Along each side of a parade lion's body frame runs a rail that carries the outer bearings of a front and a hind leg. With the front leg's shaft as datum, the hind shaft lies 1,600 mm behind it; each bearing stands on the rail on a foot 38 mm wide, held by two M10 bolts 105 mm apart; and 40 mm square cross beams meet the rail's inner face 120 mm ahead of the datum and 360, 1,360 and 1,760 mm behind it. Leg weight and a spectator's sideways push on a paw load one bearing with up to 1.2 kN. Indoors; 24 a year.

I use 40 × 40 × 2 box tube in S235. Forty millimetres seats the 38 mm bearing foot and matches the cross beams, so the joints are plain butts. One straight piece of 1,920 mm reaches the outer faces of the end beams and keeps both bearing seats in line.

The worst place is the hind bearing, 240 mm along a 400 mm bay: 1.2 kN × 240 × 160/400 = 115 N m. With the bolt holes taken out, the section modulus is about 2,370 mm³, which gives 49 MPa.

Strength is therefore no trouble, but an M10 bolt would draw the thin walls together. Each hole is drilled to 16.2 mm through both walls, for a thick sleeve that is welded in and takes the clamping. The holes lie 87.5 and 192.5 mm from the front end, and 1,687.5 and 1,792.5 mm along.

The part in CadQuery (millimetres):

```python
"""Outer rail, lying along x with its front end at 0 and z up; the front leg's shaft, the brief's datum, crosses it at x = 140.

SHOULDER_Y, HIP_Y, POST_YS and BEAM_YS count rearward from a zero 560 behind that shaft.
"""

import cadquery as cq

SHOULDER_Y = -560
HIP_Y = 1040
POST_YS = (-200, 800)
CRUSH_HOLE = 16.2
UP, UP_WALL = 40, 2
BLOCK_PITCH = 105
BEAM_YS = (-680, *POST_YS, 1200)


def square_bar(size, radius, length):
    """Square bar along x from 0, its long edges rounded."""
    return cq.Workplane("YZ").rect(size, size).extrude(length).edges("|X").fillet(radius)


def block_holes(start, *ys):
    return [(y + side * BLOCK_PITCH / 2 - start, 0) for y in ys for side in (-1, 1)]


start = BEAM_YS[0] - UP / 2
length = BEAM_YS[-1] + UP / 2 - start

holes = (
    cq.Workplane("XY")
    .pushPoints(block_holes(start, SHOULDER_Y, HIP_Y))
    .circle(CRUSH_HOLE / 2)
    .extrude(UP, both=True)
)

result = (
    square_bar(UP, 1.5 * UP_WALL, length)
    .cut(square_bar(UP - 2 * UP_WALL, 0.5 * UP_WALL, length))
    .cut(holes)
)
```
